A servo's output gear and shaft carries 1.86 N m to a horn that pulls sideways with 93 N. Heights count from the lower bearing's lower face. That bearing, 6 x 13 x 3.5 mm, stands on a fixed post inside the gear; the upper one, 6 x 10 x 3 mm, starts at 8.2 mm. The driving pinion has 13 teeth, module 0.4, shift +0.4, 11.0 mm away, from 0.7 to 5.2 mm. Above it a wheel sweeps to within 3.47 mm of the shaft's axis, and the case's end wall is 8.87 mm from it. Horns need 4 mm of 25-tooth, 5.9 mm spline above the cover at 12.5 mm, and an M3 screw. Fixed blocks from 5.2 mm up, grooved 2.6 mm wide at 6.4 mm radius, must stop the gear at ±96°. A sensor's D-shaped plug, 4.86 mm across and 2.6 mm long, has to enter from below one way only. Yearly: 50,000.

Teeth, spline, stop and a D-shaped socket on one shaft would take many cuts, so the gear is metal injection moulded in MIM-8620, the powder grade like 16MnCr5, and case-hardened. Only the two bearing seats are ground.

The centre distance gives 42 teeth. With a shift of -0.4 the tip radius is 8.64 mm, 0.2 mm clear of the wall. The face is 4.0 mm for 1.86 / 0.0084 = 221 N. The lower bearing sits in a 12.99 mm bore in the underside, which leaves 1.24 mm of rim under the teeth.

The shoulder is 6.5 mm across, so the neighbouring wheel passes with 0.2 mm. The journal is 5.99 mm. At the spline's root, 5.25 mm round the M3 thread, torsion is 1,860 / 25.4 = 73 MPa.

A 2.5 mm peg on the wheel takes 290 N at the stop and bends at about 270 MPa. The socket's one flat faces the peg, which fixes sensor and stop to each other.

The model, in build123d:

```python
"""Output gear. The model's zero is the wheel's underside, 0.8 mm above the lower bearing's lower face.
The _Z constants and POST_TOP count from the underside of the servo's case, 26.8 mm below that face."""

from math import acos, cos, hypot, pi, radians, sin, tan
from typing import NamedTuple
from build123d import *

class Gear(NamedTuple):
    module: float
    teeth: int
    shift: float
    backlash: float  # taken off each tooth's thickness
    root_r: float = 0.0  # fillet at the foot of the moulded teeth

    @property
    def pitch_d(self):
        return self.module * self.teeth

    @property
    def tip_d(self):
        return self.pitch_d + 2 * self.module * (1 + self.shift)

    @property
    def root_d(self):
        return self.pitch_d - 2 * self.module * (1.25 - self.shift)


class Bearing(NamedTuple):
    bore: float
    d: float
    width: float
    inner_land: float
    outer_land: float


PRESSURE_ANGLE, SHIFT = 20, 0.4
OUTPUT_WHEEL = Gear(0.4, 42, -SHIFT, 0.02, root_r=0.15)
DRAFT = 0.5
END_PLAY = 0.2  # of the gear, below the upper bearing
LEAD_IN = 0.3
BREAK = 0.1
SPLINE_TEETH, SPLINE_D, SPLINE_ROOT_D, SPLINE_LAND = 25, 5.9, 5.25, 0.1
SPLINE_CHAMFER, TIP_Z, METAL_DRAFT = 0.5, 43.4, 0.3
HORN_THREAD, HORN_TAP_DRILL, HORN_THREAD_DEPTH, HORN_HOLE_DEPTH, HORN_SINK = 3, 2.5, 6, 7.6, 0.2
OUTPUT_Z, OUTPUT_T, SHOULDER_D, RELIEF = 27.6, 4.0, 6.5, 0.3
SOCKET_D = 4.8
SOCKET_FLAT = 1.8
SOCKET_L = 2.6
PEG_R, PEG_D, PEG_H = 6.4, 2.5, 2.5  # the stop peg is moulded with the gear
UPPER_BEARING, LOWER_BEARING = Bearing(6, 10, 3, 7.0, 8.8), Bearing(6, 13, 3.5, 8.0, 11.4)
UPPER_BEARING_Z, LOWER_BEARING_Z = 35.0, 26.8
LOWER_SEAT_D = LOWER_BEARING.d - 0.01
JOURNAL_D = UPPER_BEARING.bore - 0.01
UP = (Align.CENTER, Align.CENTER, Align.MIN)
DOWN = (Align.CENTER, Align.CENTER, Align.MAX)
DRILL_POINT = 0.3  # of the diameter, at 118 degrees


def level(z):
    return Plane.XY.offset(z)


def lean(height, angle=DRAFT):
    return height * tan(radians(angle))


def polar(r, angle):
    return r * cos(angle), r * sin(angle)


def drafted(outline, height, angle=DRAFT):
    """A level outline drawn up or down with draft; a negative angle widens it."""
    way = Vector(0, 0, 1 if height > 0 else -1)
    with BuildPart() as prism:
        extrude(outline, amount=abs(height), dir=way)
        draft(prism.faces().filter_by(Axis.Z, reverse=True), Plane(outline.center(), z_dir=way), angle)
    return prism.part


def toothed(gear):
    """The outline of an involute gear, with a tooth on +X."""
    pressure = radians(PRESSURE_ANGLE)
    base, root, tip = gear.pitch_d / 2 * cos(pressure), gear.root_d / 2, gear.tip_d / 2
    thickness = pi / 2 + 2 * gear.shift * tan(pressure) - gear.backlash / gear.module

    def flank(r, side):
        roll = acos(base / r)
        return polar(r, side * (thickness / gear.teeth + tan(pressure) - pressure - tan(roll) + roll))

    foot = max(base, root + 1.2 * gear.root_r)
    with BuildSketch() as tooth:
        with BuildLine():
            for side in (1, -1):
                ThreePointArc(flank(foot, side), flank((foot + tip) / 2, side), flank(tip, side))
            ThreePointArc(flank(tip, 1), (tip, 0), flank(tip, -1))
            Polyline(flank(foot, 1), (0, 0), flank(foot, -1))
        make_face()
    with BuildSketch() as outline:
        Circle(root)
        with PolarLocations(0, gear.teeth):
            add(tooth.sketch)
        if gear.root_r:
            fillet([v for v in outline.vertices() if hypot(v.X, v.Y) < root + 0.01], gear.root_r)
    return outline.sketch


def section(*points):
    """Half the section of a round piece, as (diameter, height) corners."""
    with BuildSketch(Plane.XZ) as half:
        with BuildLine():
            Polyline([(d / 2, z) for d, z in points], close=True)
        make_face()
    return half.sketch


def flatted(d, flat):
    with BuildSketch() as outline:
        Circle(d / 2)
        with Locations((flat, 0)):
            Rectangle(d, d, align=(Align.MIN, Align.CENTER), mode=Mode.SUBTRACT)
    return outline.sketch


POST_TOP = LOWER_BEARING_Z + LOWER_BEARING.width
SEAT_L = POST_TOP - OUTPUT_Z
SOCKET_FROM = SEAT_L + RELIEF
JOURNAL_FROM, JOURNAL_TO = UPPER_BEARING_Z - END_PLAY - OUTPUT_Z, UPPER_BEARING_Z + UPPER_BEARING.width + LEAD_IN - OUTPUT_Z


def spline_outline():
    with BuildSketch() as outline:
        Polygon(*[polar(d / 2, 2 * pi * (tooth + turn) / SPLINE_TEETH + side * SPLINE_LAND / d)
                  for tooth in range(SPLINE_TEETH) for turn, d in ((0, SPLINE_D), (0.5, SPLINE_ROOT_D)) for side in (-1, 1)], align=None)
    return outline.sketch


def output_pocket(stock=0.0):
    """Under the output gear: the lower bearing's seat, less stock for grinding, and the socket for the sensor's plug."""
    with BuildPart() as pocket:
        revolve(section((0, 0), (LOWER_SEAT_D + LEAD_IN, 0), (LOWER_SEAT_D - 0.7 * stock, LEAD_IN), (LOWER_SEAT_D - stock, SEAT_L),
                        (LOWER_BEARING.outer_land, SEAT_L), (LOWER_BEARING.outer_land, SOCKET_FROM), (0, SOCKET_FROM)))
        extrude(level(SOCKET_FROM) * flatted(SOCKET_D, SOCKET_FLAT), amount=SOCKET_L)
    return pocket.part


def output_blank(stock=0.0):
    """Wheel, stop peg, shoulder, journal with stock for grinding, spline, and the core hole of the horn thread."""
    tip = TIP_Z - OUTPUT_Z
    with BuildPart() as splined:
        add(drafted(level(JOURNAL_TO) * spline_outline(), tip - JOURNAL_TO, METAL_DRAFT))
        revolve(section((SPLINE_D - 2 * SPLINE_CHAMFER, tip), (SPLINE_D + 2 * SPLINE_CHAMFER, tip), (SPLINE_D + 2 * SPLINE_CHAMFER, tip - 2 * SPLINE_CHAMFER)), mode=Mode.SUBTRACT)
    with BuildPart() as blank:
        extrude(toothed(OUTPUT_WHEEL), amount=OUTPUT_T)
        with Locations((PEG_R, 0, OUTPUT_T)):
            Cone(PEG_D / 2, PEG_D / 2 - lean(PEG_H), PEG_H, align=UP)
        chamfer(blank.edges().sort_by(Axis.Z)[-1], BREAK)
        revolve(section((0, OUTPUT_T), (SHOULDER_D + 2 * lean(JOURNAL_FROM - OUTPUT_T, METAL_DRAFT), OUTPUT_T), (SHOULDER_D, JOURNAL_FROM), (JOURNAL_D + stock, JOURNAL_FROM),
                        (JOURNAL_D + 0.7 * stock, JOURNAL_TO - LEAD_IN), (SPLINE_D + 0.02, JOURNAL_TO), (0, JOURNAL_TO)))
        add(splined.part)
        revolve(section((0, tip), (HORN_THREAD + 2 * HORN_SINK, tip), (HORN_TAP_DRILL, tip - HORN_SINK - (HORN_THREAD - HORN_TAP_DRILL) / 2),
                        (HORN_TAP_DRILL, tip - HORN_HOLE_DEPTH), (0, tip - HORN_HOLE_DEPTH - DRILL_POINT * HORN_TAP_DRILL)), mode=Mode.SUBTRACT)
    return blank.part


with BuildPart() as gear:
    add(output_blank())
    add(output_pocket(), mode=Mode.SUBTRACT)
    with Locations((0, 0, TIP_Z - OUTPUT_Z)):
        Cylinder(HORN_THREAD / 2, HORN_THREAD_DEPTH, align=DOWN, mode=Mode.SUBTRACT)

result = gear.part
```
